- Backs a plastic sole where a paver clamp rests or presses on stones.
- The sole below is 78 × 76 mm and 10 mm thick, held by two countersunk M6 screws, 25 mm either side of the centre along its 76 mm side. It wears out and must be replaceable.
- Above, the part is welded centrally to one of two things: a 25 mm square tube, open at the bottom, or the edge of a 10 mm upright plate that runs between the screws.
- Lock nuts go on top, beside tube or upright.
- No steel edge may touch the stones.
- Load: up to 1.3 kN straight down, with bumps.
- Rain runs down inside the tube. Four per clamp, 800 a year.

One plate for both places saves a part number: 5 mm S355, laser-cut and tumbled.

It measures 70 × 72 mm, so the sole stands out 4 mm at two edges and 2 mm at the others, and the stones meet only plastic. The corners have a 6 mm radius.

Under the narrow upright the plate overhangs 31 mm. With 1.3 kN spread evenly, the stress there is about 30 MPa. The rest of the thickness is for bumps and for welding without much distortion.

The screw holes are 6.6 mm. At 25 mm from the centre, an M6 nut clears the tube's wall by more than 6 mm, enough for a socket. A 10 mm hole in the middle lets plating liquid out of the tube, and later lets rain seep away over the sole. Under the upright it is covered and does no harm.

The part in CadQuery (millimetres):

```python
"""Foot plate."""

import cadquery as cq

PLATE = 5
CLEAR = {6: 6.6, 8: 9, 10: 11, 12: 13.5, 16: 17}  # clearance holes
FOOT_PLATE = (70, 72)
SOLE_SCREW_Y = 25

plate = (
    cq.Workplane("XY")
    .box(*FOOT_PLATE, PLATE, centered=(True, True, False))
    .edges("|Z")
    .fillet(6)
)
plate = plate.cut(
    cq.Workplane("XY")
    .pushPoints([(0, -SOLE_SCREW_Y), (0, SOLE_SCREW_Y)])
    .circle(CLEAR[6] / 2)
    .extrude(PLATE)
)
plate = plate.cut(cq.Workplane("XY").circle(10 / 2).extrude(PLATE))

result = plate
```
